This bracket carries a sweeping robot's sprung front bumper under the chassis nose. Datum: floor, machine's middle, and the nose's front edge.

- Nose: 188 mm wide, underside 155 mm up, M5 threads at x = -70, 0 and 70, 18 mm behind the edge.
- Bumper bar: back face 58 mm ahead of the edge, 45 to 65 mm up. It must stop after 28 mm.
- Two 12 mm rods run back from the bar at x = ±185, 55 mm up, to the nose edge, each with an 18 mm washer on its end. Your part guides them and lets the bar go in slightly askew. A 20 mm spring on each pushes with 43 to 99 N.
- Castor: swivel axis 94 mm behind the edge, wheel 125 × 37 mm, sweeping a 102 mm radius.

At the end of the stroke the drive can push with 400 N. Ten a year.

One bent sheet can hang from the nose, guide the rods and stop the bar. It is 4 mm 5052, laser-cut, with 5 mm bend radii.

A top flange takes the three screws. An upright drops from it at the nose edge, then a shelf runs forward to a front flange, whose face is 28 mm behind the bar and ends the stroke.

Two ears of the upright pass down beside the shelf. Their slots, 14 × 12.4 mm, give the rods sideways play. A 99 N spring bends an ear 31 mm below its root: 99 × 31 / 83 mm³ = 37 MPa. The 400 N push acts 100 mm below the screw line, where at most the nose's 188 mm, less three 5.5 mm holes, share it: 400 × 100 / (171.5 × 4² / 6) = 87 MPa. 5052-H32 yields at about 190 MPa, so both hold.

A 100 mm wide window through upright and shelf lets the castor swing through. The edges are broken by hand.

CAD program (build123d, mm):

```python
"""Bumper bracket. Bolted under the nose; the castor swings through its window. Its ears guide the front bar's rods, and its front flange ends their stroke.
z = 0 is the floor and x = 0 the machine's middle; y = 0 lies 416 mm behind the nose's front edge, and the front is toward -y."""

import math
from build123d import *

CLEAR = {3: 3.4, 4: 4.5, 5: 5.5, 6: 6.6, 8: 9}  # ISO 273 clearance holes
BUMPER_Z = 55
FRONT_BAR_Y = -474
BRACKET_W, BRACKET_Z = 330, 76  # light plate behind the front bar
BRACKET_T, BRACKET_R, BRACKET_FLANGE = 4, 5, 30
BUMPER_STROKE = 28  # the front bar gives this far, and the laden robot stops in 16
ROD_X = 185
ROD_SLOT = (14, 12.4)
ROD_EAR = (169, 200)  # the bracket's ears for them
BREAK = 0.25  # the width of a broken edge
NOSE_Z = 155
NOSE_FRONT = -416
CASTOR_Y = -322
X, Y, Z = Vector(1, 0, 0), Vector(0, 1, 0), Vector(0, 0, 1)


def at(point, axis=Z, x_way=None):
    """A place whose z runs along axis, and whose x along x_way."""
    return Location(Plane(origin=point, z_dir=axis, x_dir=x_way))


def outline(points, radius=0):
    """A sketch through the corners, rounded by radius."""
    area = sum(a[0] * b[1] - a[1] * b[0] for a, b in zip(points, [*points[1:], points[0]]))
    with BuildSketch() as sketch:
        Polygon(*(points if area > 0 else points[::-1]), align=None)
        if radius:
            fillet(sketch.vertices(), radius)
    return sketch.sketch


def window(u, v, radius=0):
    """A rectangular sketch between two u and two v."""
    return outline([(u[0], v[0]), (u[1], v[0]), (u[1], v[1]), (u[0], v[1])], radius)


def bent(points, thickness, radius):
    """The section of a bent sheet, which lies left of the points; radius is inside the bends, one for all or one each."""
    corners = [Vector(*p) for p in points]
    ways = [(b - a).normalized() for a, b in zip(corners, corners[1:])]
    radii = radius if isinstance(radius, list) else [radius] * (len(corners) - 2)
    edges, ends = [], []
    for lift in (0, thickness):
        here = first = corners[0] + Z.cross(ways[0]) * lift
        for corner, before, after, inner in zip(corners[1:], ways, ways[1:], radii):
            turn = math.atan2(before.cross(after).Z, before.dot(after))
            setback = (inner + thickness * (turn > 0)) * math.tan(abs(turn) / 2)
            start = corner - before * setback + Z.cross(before) * lift
            end = corner + after * setback + Z.cross(after) * lift
            edges += [Edge.make_line(here, start), Edge.make_tangent_arc(start, before, end)]
            here = end
        ends.append((first, corners[-1] + Z.cross(ways[-1]) * lift))
        edges.append(Edge.make_line(here, ends[-1][1]))
    return Face(Wire(edges + [Edge.make_line(a, b) for a, b in zip(*ends)]))


def across(section, x0, x1, mode=Mode.ADD):
    """Extrudes a section in y and z from x0 to x1."""
    extrude(Plane.YZ.offset(x0) * section, amount=x1 - x0, dir=X, mode=mode)


def drill(points, axis, diameter, depth=6):
    """Holes through a wall, to depth each way from the points."""
    with Locations(*[at(p, axis) for p in points]):
        Cylinder(diameter / 2, 2 * depth, mode=Mode.SUBTRACT)


CASTOR_D = 125  # wheel diameter
CASTOR_OFF = 38  # axle behind the swivel axis
BRACKET_SCREWS = [(x, NOSE_FRONT + 18) for x in (-70, 0, 70)]


def cut_edges(part, thickness):
    """The edges that the laser leaves on both skins of a sheet piece, without those of its round holes."""
    rims = [face for face in part.faces() if 2 * face.area < thickness * sum(edge.length for edge in face.edges())]
    skins = {edge for face in part.faces() if face not in rims for edge in face.edges()}
    return ShapeList(edge for face in rims for edge in face.edges() if edge in skins and not edge.is_closed)


deburred = True

front, under, flange = FRONT_BAR_Y + BUMPER_STROKE + BRACKET_T, BRACKET_Z - BRACKET_T, NOSE_Z - BRACKET_T
foot, knee, swing = BUMPER_Z - 12, BRACKET_Z + 2 * BRACKET_R, CASTOR_OFF + CASTOR_D / 2 + 5
ear = [(ROD_EAR[0], foot), (ROD_EAR[1], foot), (ROD_EAR[1], knee + 10), (BRACKET_W / 2, flange - 3 * BRACKET_R), (BRACKET_W / 2, knee), (ROD_EAR[0], knee)]
with BuildPart() as bracket:
    across(bent([(front, foot), (front, under), (NOSE_FRONT, under), (NOSE_FRONT, flange), (NOSE_FRONT + BRACKET_FLANGE, flange)], BRACKET_T, BRACKET_R),
           -BRACKET_W / 2, BRACKET_W / 2)
    with BuildSketch(Plane.XZ.offset(-NOSE_FRONT)) as ears:
        add(outline(ear))
        fillet(ears.vertices().group_by(Axis.Y)[0], BRACKET_T)
        with Locations((ROD_X, BUMPER_Z)):
            SlotOverall(*ROD_SLOT, mode=Mode.SUBTRACT)
        mirror(about=Plane.YZ)
    extrude(amount=BRACKET_T, dir=-Y)
    across(window((CASTOR_Y - swing - 4, CASTOR_Y), (0, swing)), -50, 50, Mode.SUBTRACT)
    drill([(*p, NOSE_Z) for p in BRACKET_SCREWS], Z, CLEAR[5])
    if deburred:
        chamfer(cut_edges(bracket.part, BRACKET_T), BREAK)

result = bracket.part
```
